Close the lower end of a 38×50 mm sensor housing that has 2.3 mm screw channels at x ±15, y 14 and 45 (x across, y back, z down from the middle of its front edge). It squeezes a 4 mm gasket 20%, including under a window end at y 2.6 to 4.6 (0.27 mm further out at 55 °C, 0.23 mm further in at −10 °C), stops optical modules 2.9 mm inside the housing at x ±12.8, y 24.6, and holds an M12 connector facing down at y 30, an M8 socket facing forward at z 25.5, both with flatted 10 mm tails and 1 mm O-rings, and forward-facing 3 mm light pipes at x 0 and ±7.5, z 10. The customer's bracket, with an 18 mm hole between two M3 screws 27 mm apart at y 30, takes a 100 N cable pull from it, in oil mist, hose-down (IP65) and −10 to 55 °C; 10,000 a year.

With this many seats and 10,000 a year, the cap is injection moulded. PA6-GF30 is stiff, resists oil and takes heat-set inserts.

The gasket lies in a 3.2 mm recess whose rim bottoms on the housing, so the screws can't squeeze it beyond 20%. Under the window end, heat makes that (0.8 + 0.27)/4 = 27% and cold (0.8 − 0.23)/4 = 14%, so the gasket stays squeezed throughout. Just below the recess, the front wall is 5 mm thick, against 3 mm at the sides, and so backs the gasket under the whole window end.

Screw heads bear 16.5 mm below the rim, in bays open to the outside. From the end face, 37 mm down, the screws would have to be 20.5 mm longer.

A 17 mm neck enters the bracket's hole. The bracket lies under the end face, so the cable's downward pull presses the cap onto it and doesn't pull on the M3 inserts. Their holes end blind under 2 mm of nylon, which keeps the room sealed. Flats in both connector holes stop the tails turning.

The M8 socket sits on a flat cut without draft, so its O-ring is squeezed evenly. That flat, its hole and the lamp holes all face forward, and one slide forms them.

CAD program (build123d, mm):

```python
"""Bottom cap."""

from build123d import *

WIDTH = 38
DEPTH = 50
CORNER_R = 3
SCREW_X = 15
SCREW_YS = (14, 45)
SCREWS = [(side * SCREW_X, y) for y in SCREW_YS for side in (-1, 1)]
BOTTOM_H = 37
BOTTOM_SEAT = 16.5
CAP_R, BAY_R, DRAFT, RIB_DRAFT = 2, 3.5, 1, 0.5
CAP_WALL, CAP_FRONT, CAP_RIM, CAP_BOSS_R, SCREW_HOLE = 3, 5, 0.8, 5.3, 3.4  # the front wall backs the window's whole end
GASKET_ROOM = 3.2
STOP_X = 12.8
STOP_W = 1.6
BOTTOM_STOP_H = 2.9
NECK_D, NECK_H, NECK_Y = 17, 5, 30
INSERT_D, INSERT_L, INSERT_PITCH = 4, 5, 27  # two M3 for the end bracket
INSERTS = [(side * INSERT_PITCH / 2, NECK_Y) for side in (-1, 1)]
PANEL_H, PANEL_Y, PORT_Z = 18, 1.2, -25.5
PORT_PAD_W, PORT_PAD_Y = 15, 5.8
LAMP_XS, LAMP_Z, LAMP_D, LAMP_Y = (-7.5, 0, 7.5), -10, 4, 0.6
PIPE_HOLE = 3.1
TAIL_FLAT = 0.5
TAIL_HOLE = 10.3
RING_SEAT_D = 12.6
RING_ROOM = 0.8
FLOOR_Y = 25.6
FLOOR_T = 2
UP = (Align.CENTER, Align.CENTER, Align.MIN)


def box_corners(x0, y0, x1, y1):
    return (x0, y0), (x1, y0), (x1, y1), (x0, y1)


def screw_bays(radius):
    """Room round the cap screws: the front pair opens sideways, the rear pair to the corners."""
    reach = 6
    with BuildSketch() as bays:
        with Locations((SCREW_X + reach / 2, SCREW_YS[0])):
            SlotCenterToCenter(reach, 2 * radius)
        with Locations((SCREW_X + reach / 2, SCREW_YS[1] + reach / 2)):
            RectangleRounded(reach + 2 * radius, reach + 2 * radius, radius)
        mirror(about=Plane.YZ)
    return bays.sketch


def inner_room(wall, front, boss_r):
    """Outline of the sealed room, which passes inside the four screws."""
    with BuildSketch() as room:
        Polygon(*box_corners(wall - WIDTH / 2, front, WIDTH / 2 - wall, DEPTH - wall), align=None)
        with Locations(*SCREWS):
            Circle(boss_r, mode=Mode.SUBTRACT)
        offset(amount=-1.6)  # in and out again rounds the corners
        offset(amount=1.6)
    return room.sketch


def tail_section(d):
    """A connector's tail, or its hole: two flats keep it from turning."""
    with BuildSketch() as section:
        Circle(d / 2)
        Rectangle(d - 2 * TAIL_FLAT, 2 * d, mode=Mode.INTERSECT)
    return section.sketch


def cap_shell(height, seat, stop_h):
    """The cap before its front is cut for the M8 socket and light pipes. z points up, against the brief's: the rim bears on the housing at z = 0; the screw heads bear at z = -seat."""
    floor = CAP_WALL - height
    rib_y, rib_x, wall_x = FLOOR_Y - FLOOR_T / 2, STOP_X - STOP_W / 2, WIDTH / 2 - CAP_WALL / 2
    with BuildPart() as cap:
        with BuildSketch(), Locations((0, DEPTH / 2)):
            RectangleRounded(WIDTH, DEPTH, CAP_R)
        extrude(amount=-height, taper=DRAFT)
        fillet(cap.edges().group_by(Axis.Z)[0], 0.8)
        with BuildSketch(Plane.XY.offset(-height)), Locations((0, NECK_Y)):
            Circle(NECK_D / 2)
        extrude(amount=-NECK_H, taper=DRAFT)
        fillet(cap.edges().group_by(Axis.Z)[0], 1.2)
        with BuildSketch(), Locations((0, DEPTH / 2)):  # gasket recess
            RectangleRounded(WIDTH - 2 * CAP_RIM, DEPTH - 2 * CAP_RIM, CORNER_R - CAP_RIM)
        extrude(amount=-GASKET_ROOM, taper=DRAFT, mode=Mode.SUBTRACT)
        with BuildSketch(Plane.XY.offset(-GASKET_ROOM)):
            add(inner_room(CAP_WALL, CAP_FRONT, CAP_BOSS_R))
        extrude(amount=floor + GASKET_ROOM, taper=DRAFT, mode=Mode.SUBTRACT)
        fillet(cap.edges().filter_by_position(Axis.Z, floor - 0.01, floor + 0.01), 0.8)
        with BuildSketch(Plane.XY.offset(floor)):  # insert bosses
            with Locations((INSERT_PITCH / 2, (rib_y + NECK_Y + INSERT_D) / 2)):
                RectangleRounded(2 * INSERT_D, NECK_Y + INSERT_D - rib_y, 1.5)
            mirror(about=Plane.YZ)
        extrude(amount=INSERT_L + 0.5, taper=DRAFT)
        with BuildSketch(Plane.XY.offset(floor)):  # ribs under the module stops
            Polygon(*box_corners(rib_x - 0.5, rib_y - 1.25, wall_x, rib_y + 1.25), align=None)
            mirror(about=Plane.YZ)
        extrude(amount=-floor - GASKET_ROOM, taper=RIB_DRAFT)
        with BuildSketch(Plane.XY.offset(-GASKET_ROOM)), Locations((-STOP_X, rib_y), (STOP_X, rib_y)):
            Rectangle(STOP_W, 1.8)
        extrude(amount=GASKET_ROOM + stop_h, taper=DRAFT)
        with BuildSketch(Plane.XY.offset(-height)):
            add(screw_bays(BAY_R))
        extrude(amount=height - seat, taper=DRAFT, mode=Mode.SUBTRACT)
        with Locations(*[(x, y, -seat) for x, y in SCREWS]):
            Cone(SCREW_HOLE / 2, SCREW_HOLE / 2 + 0.15, seat, align=UP, mode=Mode.SUBTRACT)
        with Locations(*[(x, y, -height) for x, y in INSERTS]):
            Cylinder(INSERT_D / 2, INSERT_L + 1.5, align=UP, mode=Mode.SUBTRACT)
        with BuildSketch(Plane.XY.offset(floor)), Locations((0, NECK_Y)):
            add(tail_section(TAIL_HOLE))
        extrude(amount=-NECK_H - CAP_WALL, taper=RIB_DRAFT, mode=Mode.SUBTRACT)
        with Locations((0, NECK_Y, -height - NECK_H)):
            Cylinder(RING_SEAT_D / 2, RING_ROOM, align=UP, mode=Mode.SUBTRACT)
    return cap.part


with BuildPart() as cap:
    add(cap_shell(BOTTOM_H, BOTTOM_SEAT, BOTTOM_STOP_H))
    with BuildSketch(Plane.XY.offset(CAP_WALL - BOTTOM_H)):  # seat for the M8 socket's nut
        Polygon(*box_corners(-PORT_PAD_W / 2, CAP_FRONT, PORT_PAD_W / 2, PORT_PAD_Y), align=None)
    extrude(amount=PORT_PAD_W + 1, taper=RIB_DRAFT)
    with BuildSketch(Plane.XZ.offset(-PANEL_Y)), Locations((0, PORT_Z)):
        Rectangle(WIDTH, PANEL_H)
    extrude(amount=PANEL_Y, mode=Mode.SUBTRACT)
    with BuildSketch(Plane.XZ.offset(-PANEL_Y)), Locations((0, PORT_Z)):
        add(tail_section(TAIL_HOLE))
    extrude(amount=-PORT_PAD_Y, taper=RIB_DRAFT, mode=Mode.SUBTRACT)
    with Locations(Plane.XZ.offset(-PANEL_Y)), Locations((0, PORT_Z)):
        Hole(RING_SEAT_D / 2, RING_ROOM)
    with Locations(Plane.XZ), Locations(*[(x, LAMP_Z) for x in LAMP_XS]):
        CounterBoreHole(PIPE_HOLE / 2, LAMP_D / 2 + 0.1, LAMP_Y, PORT_PAD_Y)

result = cap.part
```
